Twenty-five times a year we need the last hull piece of an underwater vehicle, which carries the seals of a turning 10 mm propeller shaft against 1.0 MPa of sea water and closes the shaft's bearing housing. From its aft face, 1 mm ahead of a 26 mm propeller hub, the neighbours are a 22 mm thrust collar that ends at 2 mm, a rotating seal head of 22.5 x 14.5 mm against it, its fixed 21 mm seat with its back at 23.1 mm, a 10 x 19 x 7 lip seal starting at 29 mm with grease between the two, and the housing's face at 37 mm, with a 40 mm bore 10 mm deep and then an M36 x 1.5 thread. The outer ring of a 30 mm ball bearing begins at 61 mm and pushes aft with 60 N, and the skin must meet the housing at 56.5 mm diameter on an arc of 1,220 mm radius that comes parallel to the axis 435 mm ahead of the aft face.

Everything here depends on concentric bores, so the piece is turned from 6061-T6 and hard anodised. Pilot, O-ring groove, thread and lip seal seat come first. The cone and the face seal's seat are then cut with the piece held on its pilot.

The aft 16.6 mm is a flooded room of 24 mm bore, which clears the seal head. The 21 mm seat follows, then a 17 mm grease chamber and the 19 mm lip seal bore. If the face seal fails, the sea pushes the lip seal forward with 1.0 x π/4 x (19² - 10²) = 205 N, so a circlip groove stands behind it.

A 2 mm O-ring in a groove 1.6 mm deep seals the 40 mm pilot, on the wet side of the thread. Sea pressure presses the cone onto the housing and doesn't load the thread. The threaded end stops at 60.9 mm, which shuts in the bearing's outer ring with 0.1 mm of play. Two 4 mm holes in the skin take a pin spanner.

CAD program (build123d, mm):

```python
"""End cone. Y points forward from its aft face.

The names in _Y are stations: distances forward of the propeller nut's tip, which lies 35 behind that face.
A bearing in ray() is an angle round the hull, from the top.
"""

import math
from collections import namedtuple
from build123d import *

HULL_R = 95
TAIL_ARC, TAIL_TANGENT = 1220, 470  # the tail's outline is one arc
END_CONE_Y = 35
BEARING_HOUSING_Y = 72
EDGE = 0.5  # lead-in chamfers
HUB_Y = 16
HUB_LENGTH = 18
COLLAR_THICK = 3
THRUST_BEARING_Y = 96
SEAL_HEAD, SEAL_SEAT, SEAL_CUP, LIP_SEAL, LIP_SEAL_Y, GREASE_D = (22.5, 14.5), (21, 6.6), 5, (19, 7), 64, 17
SEAL_CLIP, SEAL_CLIP_GROOVE = (16.6, 20, 1), 1.1  # DIN 472 19 x 1
CONE_THREAD = 36
CONE_PILOT_R = 20


def tail_r(station):
    """The hull's radius at a station of the tail; ahead of it, that of the cylinder."""
    return HULL_R - TAIL_ARC + math.sqrt(TAIL_ARC**2 - max(TAIL_TANGENT - station, 0) ** 2)


def ray(bearing, r=1, y=0):
    """The point r from the hull's axis on a bearing."""
    return Vector(r * math.sin(math.radians(bearing)), y, r * math.cos(math.radians(bearing)))


def half_section(points, plane=Plane.XY):
    """A face to revolve, through (radius, length) points; a third number is the radius of the arc that ends there."""
    with BuildSketch(plane) as sketch:
        with BuildLine():
            for a, b in zip(points, points[1:] + points[:1]):
                RadiusArc(a[:2], b[:2], b[2]) if len(b) == 3 else Line(a[:2], b)
        make_face()
    return sketch.sketch


Bore = namedtuple("Bore", "at along d depth tap thread pitch sink ream flat", defaults=(0, 0, 0, 0, False, False))


def drill(bores):
    """Cuts drilled, countersunk and tapped holes in the piece being built."""
    for b in bores:
        r = b.d / 2
        if b.tap:
            mouth = [(b.tap / 2, 0), (b.tap / 2, b.thread), (r, b.thread)]
        else:
            mouth = [(b.sink / 2, 0), (r, b.sink / 2 - r)] if b.sink else [(r, 0)]
        tip = 0 if b.flat else r / math.tan(math.radians(59))
        plane = Plane(b.at, z_dir=b.along)
        outline = half_section([(0, 0), *mouth, (r, b.depth), (0, b.depth + tip)], Plane(b.at, plane.x_dir, -plane.y_dir))
        revolve(outline, Axis(b.at, b.along), mode=Mode.SUBTRACT)


COLLAR_Y = HUB_Y + HUB_LENGTH
CONE_LENGTH = BEARING_HOUSING_Y - END_CONE_Y
CONE_END = THRUST_BEARING_Y - END_CONE_Y - 0.1  # shuts in the thrust bearing's outer ring
SEAL_FACE_Y = COLLAR_Y + COLLAR_THICK + SEAL_HEAD[1]  # the thrust collar holds the seal's spring to its working length
SEAT_FLOOR, LIP_FLOOR = SEAL_FACE_Y + SEAL_SEAT[1] - END_CONE_Y, LIP_SEAL_Y - END_CONE_Y
SEAL_ROOM_R, SEAT_R, LIP_R, CLIP_R, CLIP_FLOOR = 12, SEAL_SEAT[0] / 2, LIP_SEAL[0] / 2, SEAL_CLIP[1] / 2, LIP_FLOOR + LIP_SEAL[1]
CONE_BORE_D, CONE_FLOOR = 25, CLIP_FLOOR + 4
END_CONE_OUTLINE = [
    (SEAL_ROOM_R, 0), (tail_r(END_CONE_Y), 0), (tail_r(BEARING_HOUSING_Y - EDGE), CONE_LENGTH - EDGE, -TAIL_ARC),
    (tail_r(BEARING_HOUSING_Y) - EDGE, CONE_LENGTH), (CONE_PILOT_R - 0.02, CONE_LENGTH),
    (CONE_PILOT_R - 0.02, CONE_LENGTH + 3), (CONE_PILOT_R - 1.6, CONE_LENGTH + 3), (CONE_PILOT_R - 1.6, CONE_LENGTH + 5.7),
    (CONE_PILOT_R - 0.02, CONE_LENGTH + 5.7), (CONE_PILOT_R - 0.02, CONE_LENGTH + 8.5), (CONE_PILOT_R - EDGE, CONE_LENGTH + 9.5),
    (CONE_THREAD / 2 - 1.2, CONE_LENGTH + 9.5), (CONE_THREAD / 2 - 1.2, CONE_LENGTH + 13), (CONE_THREAD / 2, CONE_LENGTH + 13),
    (CONE_THREAD / 2, CONE_END - 1.2), (CONE_THREAD / 2 - 1.2, CONE_END), (CONE_BORE_D / 2, CONE_END), (CONE_BORE_D / 2, CONE_FLOOR),
    (LIP_R + EDGE, CONE_FLOOR), (LIP_R, CONE_FLOOR - 1), (LIP_R, CLIP_FLOOR + SEAL_CLIP_GROOVE), (CLIP_R, CLIP_FLOOR + SEAL_CLIP_GROOVE),
    (CLIP_R, CLIP_FLOOR), (LIP_R, CLIP_FLOOR), (LIP_R, LIP_FLOOR), (GREASE_D / 2, LIP_FLOOR),  # 10 x 19 x 7 lip seal: 19 H8
    (GREASE_D / 2, SEAT_FLOOR), (SEAT_R, SEAT_FLOOR), (SEAT_R, SEAT_FLOOR - SEAL_CUP),  # EN 12756 seat for a 10 shaft: 21 H8
    (SEAT_R + EDGE, SEAT_FLOOR - SEAL_CUP - 1.5), (SEAL_ROOM_R, SEAT_FLOOR - SEAL_CUP - 1.5)]
END_CONE_HOLES = [Bore(ray(b, 26, 28), -ray(b), 4, 6) for b in (90, 270)]  # for a pin spanner

with BuildPart() as piece:
    revolve(half_section(END_CONE_OUTLINE), Axis.Y)
    drill(END_CONE_HOLES)

result = piece.part
```
